Design the driven wheel of a 3:1 spur stage that feeds a robot's forearm reducer. Its pinion has 20 teeth of module 2, 20 mm wide, on an axis 80 mm away. The reducer's input offers a seat of 50.02 mm that starts at a shoulder; from that shoulder the pinion's teeth lie at 6 to 26 mm, and a circlip groove begins at 26 mm. A key on the seat is 8 mm wide and 25 mm long and stands 3 mm out. The wheel passes on 60 Nm at peak, reversing, at up to 2,200 rpm in oil. One goes into each robot, 400 a year.

Three times 20 teeth makes 60, with a tip diameter of 124 mm. The material is 16MnCr5, turned, broached, hobbed and case-hardened. Only the bore is ground; the flanks stay as hobbed, each tooth 0.05 mm thin for backlash.

The teeth need 20 mm of width but the key is 25 mm long. A hub 66 mm across therefore stands 6 mm out in front. It makes the bore 26 mm long, fills the space from shoulder to circlip, and sets the teeth opposite the pinion.

The torque reverses, so the wheel must not rock on its key. The bore is 50 mm on a seat of 50.02, and warming the wheel by 100 K opens it by about 0.06 mm to go on. Even if the key took all the torque, 60 / 0.025 = 2,400 N on 3 x 17 mm is 47 MPa. At the keyway's corners the hub still has 4.4 mm of metal.

CAD program (CadQuery, mm):

```python
"""A4 wheel, along z: the seat's shoulder lies at z = 317, the teeth at 323 to 343, where the circlip groove begins."""

from math import acos, cos, degrees, pi, radians, sin, tan
import cadquery as cq


def polar(radius, angle):
    return radius * cos(radians(angle)), radius * sin(radians(angle))


PRESSURE_ANGLE, BACKLASH = 20, 0.05


def flank(module, teeth, radius):
    """Half the angle of an involute tooth at a radius."""
    pitch = module * teeth / 2
    lean, here = radians(PRESSURE_ANGLE), acos(min(1, pitch * cos(radians(PRESSURE_ANGLE)) / radius))
    return degrees((pi * module - 2 * BACKLASH) / (4 * pitch) + tan(lean) - lean - tan(here) + here)


def tooth_gap(module, teeth, start, end, over=0.5):
    """The gap between two teeth, about the x axis, open beyond the tips."""
    pitch = module * teeth / 2
    root, tip = pitch - 1.25 * module, pitch + module + over
    foot = max(root + 0.1 * module, pitch * cos(radians(PRESSURE_ANGLE)))
    one, other = ([polar(r, way * (180 / teeth - flank(module, teeth, r))) for r in (root, foot, (foot + tip) / 2, tip)] for way in (-1, 1))
    return (
        cq.Workplane("XY", origin=(0, 0, start))
        .moveTo(*one[0])
        .lineTo(*one[1])
        .threePointArc(one[2], one[3])
        .lineTo(*other[3])
        .threePointArc(other[2], other[1])
        .lineTo(*other[0])
        .close()
        .extrude(end - start)
    )


MODULE, GEAR_WIDTH = 2, 20  # input stages
TEETH, START = 60, 323  # number of teeth, and the z at which they start
WHEEL_HUB = 6
BORE = 50  # every keyed gear of the wrist is tight on its seat, and is warmed to go on
KEY_WIDTH, KEY_HEIGHT, KEY_DEPTH = 8, 7, 4
EDGE = 0.5

front, end = START - WHEEL_HUB, START + GEAR_WIDTH
tip = MODULE * (TEETH + 2)

hub = (
    cq.Workplane("XY", origin=(0, 0, front))
    .circle((BORE + 16) / 2)
    .extrude(WHEEL_HUB)
    .faces("<Z").edges().chamfer(EDGE)
)

blank = (
    cq.Workplane("XY", origin=(0, 0, START))
    .circle(tip / 2)
    .extrude(GEAR_WIDTH)
    .faces("|Z").edges().chamfer(EDGE)
    .union(hub)
)

# the bore, with a lead-in at both ends
bore = cq.Workplane("XY", origin=(0, 0, front)).circle(BORE / 2).extrude(end - front)
blank = blank.cut(bore).edges("%CIRCLE").edges(cq.selectors.RadiusNthSelector(0)).chamfer(EDGE)

gap = tooth_gap(MODULE, TEETH, START, end).val()
gaps = (
    cq.Workplane("XY")
    .polarArray(0, 180 / TEETH, 360, TEETH)
    .eachpoint(lambda loc: gap.moved(loc))
)

keyway_top = BORE / 2 + KEY_HEIGHT - KEY_DEPTH + 0.3
keyway = (
    cq.Workplane("XY", origin=(0, 0, front))
    .box(keyway_top, KEY_WIDTH, end - front, centered=(False, True, False))
)

result = blank.cut(gaps).cut(keyway)
```
